When a 7 kg battery pack slips from wet hands over its last 50 mm, something must soften its landing. The pack then stands on this piece for its whole service.

Datum: the hard floor under the pack, z up, in mm.

- Seat: a ring-shaped trench from 88 to 112 in diameter, 6 deep.
- The pack's flat underside reaches out to a diameter of 108. At rest it should stand about 2 above the floor, since its contact pins are set for that height.
- Energy to take: 7 × 9.81 × 0.05 = 3.4 J within those 2; the floor stops the rest.
- A channel 10 wide crosses the trench at one place, from 47 to 57 off the axis.
- Dry air, -5 to 40 °C, years under load.
- 60 a year.

3.4 J over 2 mm means a mean force of 1.7 kN. A solid rubber of about 50 Shore A is in the right range; sponge is far too soft to stop the pack in 2 mm. EPDM keeps its spring over years.

A flat ring can be cut from 8 mm sheet with no mould. In the 6 deep trench it stands 2 proud, so a full stroke squeezes it by a quarter of its thickness.

The outside is 111.6, a loose fit in the trench. The bore is 95, which leaves 3.5 free on the inner side. Solid rubber changes shape but hardly changes volume, so without that room it would lock up before its stroke was used.

A gap 12 wide lets the 10 wide channel through and also turns the ring to its place.

Whether it takes the whole 3.4 J before the floor does is to be tested with a dropped pack.

The part in build123d (millimetres):

```python
"""Battery buffer. z = 0 is its underside, on the trench's bottom, 6 below the hard floor; the channel, here called the rail, lies toward +y."""

from build123d import *

BORE_D = 120
RAIL_L = 500
RAIL_NOTCH_W = 12
BUFFER_D = 111.6
BUFFER_BORE = 95
BUFFER_T = 8
UP = (Align.CENTER, Align.CENTER, Align.MIN)
NOTCH, OUTWARD_FROM = (BORE_D / 2, 2 * RAIL_L), (Align.CENTER, Align.MIN, Align.CENTER)  # a notch for the rail runs out to the rim, over a piece's whole height
outside = BUFFER_D
bore = BUFFER_BORE
thickness = BUFFER_T

with BuildPart() as ring:
    Cylinder(outside / 2, thickness, align=UP)
    Hole(bore / 2)
    Box(RAIL_NOTCH_W, *NOTCH, align=OUTWARD_FROM, mode=Mode.SUBTRACT)

result = ring.part
```
